This pinion drives a servo's output gear: 42 teeth, module 0.4, 20°, unshifted, 11.6 mm away, at 2.8 : 1 and with 287 N at the pitch line for moments. It turns on a fixed 1.588 mm pin between the end of another gear, which is z = 0 and 2.85 mm across at its tooth roots, and a bush face at z 5.8, and needs about 0.05 mm of air at the lower end and 0.1 mm at the upper. The output teeth lie between z −0.7 and 3.3; a brass wheel with its underside at z 3.75 must be fixed to the pinion and brings in 0.91 N m; and a further wheel, with its top at z −0.15, passes under it and wants 0.45 mm of air. Greased; 30,000 a year.

The ratio gives 15 teeth, and the 11.6 mm centre distance asks for a shift of about 0.53, which also thickens them. With 287 N on so small a gear, I use 16MnCr5, turned, hobbed and case-hardened.

The length is 5.65 mm, which leaves the air asked for at both ends. If the teeth ran to the lower end, they would pass the wheel below by only 0.2 mm. A plain heel, 2.8 mm across and 0.25 mm high, lifts them to 0.45 mm and stands within the roots of the gear beneath.

At the other end the teeth are turned down to 6.4 mm over 1.95 mm. This stub presses into a toothed hole in the brass wheel, so tooth flanks carry the 0.91 N m, and the shoulder sets the wheel's height.

The bore is reamed to 1.61 mm, as hardening closes it a little. Its lead-in is at the heel, which goes onto the pin first.

CAD program (CadQuery, mm):

```python
"""Gear 3 pinion, drawn upside down: z = 0 is the stub's end, which lies at z 5.7 in the brief, and the heel is on top."""

from math import acos, cos, degrees, pi, radians, sin, tan
import cadquery as cq

FINE_EDGE = 0.1
LEAD_IN = 0.3
PIN_BORE, HARD_BORE = 1.6, 1.61  # reamed: in brass, and in the steel pinions, whose quench closes it a little
MODULE, COUNT, SHIFT, ANGLE, BACKLASH = 0.4, 15, 0.53, 20, 0.02
THRUST_GAP = 0.05  # the gears on each pin have four times this as end play
GEAR_GAP = 0.45  # between the faces of gears that pass over each other; end play and tilt take 0.3 of it at most
WHEEL_1_Z = 0.55
WHEEL_1_H = 0.8
WHEEL_2_H = 1.3
WHEEL_3_Z = 7
WHEEL_2_Z = WHEEL_1_Z + WHEEL_1_H + GEAR_GAP
PINION_1_Z, PINION_1_H = 0.45, 2.8
PINION_3_Z, PINION_3_H = PINION_1_Z + PINION_1_H + THRUST_GAP, 5.65
HEEL_D, HEEL_H = 2.8, WHEEL_2_Z + WHEEL_2_H + GEAR_GAP - PINION_3_Z  # gear 3 stands on gear 1 with it
STUB_D, STUB_LENGTH = 6.4, PINION_3_Z + PINION_3_H - WHEEL_3_Z


def round_body(*points):
    """A body turned about the Z axis from its (radius, height) points."""
    return cq.Workplane("XZ").polyline(points).close().revolve(360, (0, 0, 0), (0, 1, 0))


def polar(r, angle):
    return r * cos(angle), r * sin(angle)


def half_tooth(r):
    """Half the angle that a tooth fills at radius r."""
    a = radians(ANGLE)
    pitch_r = MODULE * COUNT / 2
    b = acos(min(1, pitch_r * cos(a) / r))
    thickness = MODULE * (pi / 2 + 2 * SHIFT * tan(a)) - BACKLASH
    return thickness / (2 * pitch_r) + (tan(a) - a) - (tan(b) - b)


def tooth_gaps(tip, height):
    """The gaps of an involute gear that has a tooth on +X."""
    step = pi / COUNT
    radii = [tip + MODULE * k for k in (-2, -1.5, -1, -0.5, 0.05)]
    flank = [polar(r, step - half_tooth(r)) for r in radii]
    other = [(x, -y) for x, y in reversed(flank)]
    gap = (
        cq.Workplane("XY")
        .spline(flank)
        .lineTo(tip + MODULE, 0)
        .lineTo(*other[0])
        .spline(other[1:], includeCurrent=True)
        .threePointArc((tip - 2.25 * MODULE, 0), flank[0])
        .close()
        .extrude(height)
        .val()
    )
    return (
        cq.Workplane("XY")
        .polarArray(0, degrees(step), 360, COUNT)
        .eachpoint(lambda loc: gap.moved(loc))
    )


height = PINION_3_H
r, tip, top = STUB_D / 2, MODULE * (COUNT + 2 + 2 * SHIFT) / 2, height - HEEL_H

body = round_body(
    (0, 0), (r - LEAD_IN, 0), (r, LEAD_IN), (r, STUB_LENGTH), (tip, STUB_LENGTH), (tip, top), (0, top)
).cut(tooth_gaps(tip, height))

# the countersink of the bore, in the heel
lead_in_z = height - LEAD_IN - FINE_EDGE
lead_in = round_body(
    (0, height), (PIN_BORE / 2 + LEAD_IN, height), (PIN_BORE / 2 - FINE_EDGE, lead_in_z), (0, lead_in_z)
)

result = (
    body.union(cq.Workplane("XY", origin=(0, 0, top)).circle(HEEL_D / 2).extrude(HEEL_H))
    .cut(cq.Workplane("XY").circle(HARD_BORE / 2).extrude(height))
    .cut(lead_in)
)
```
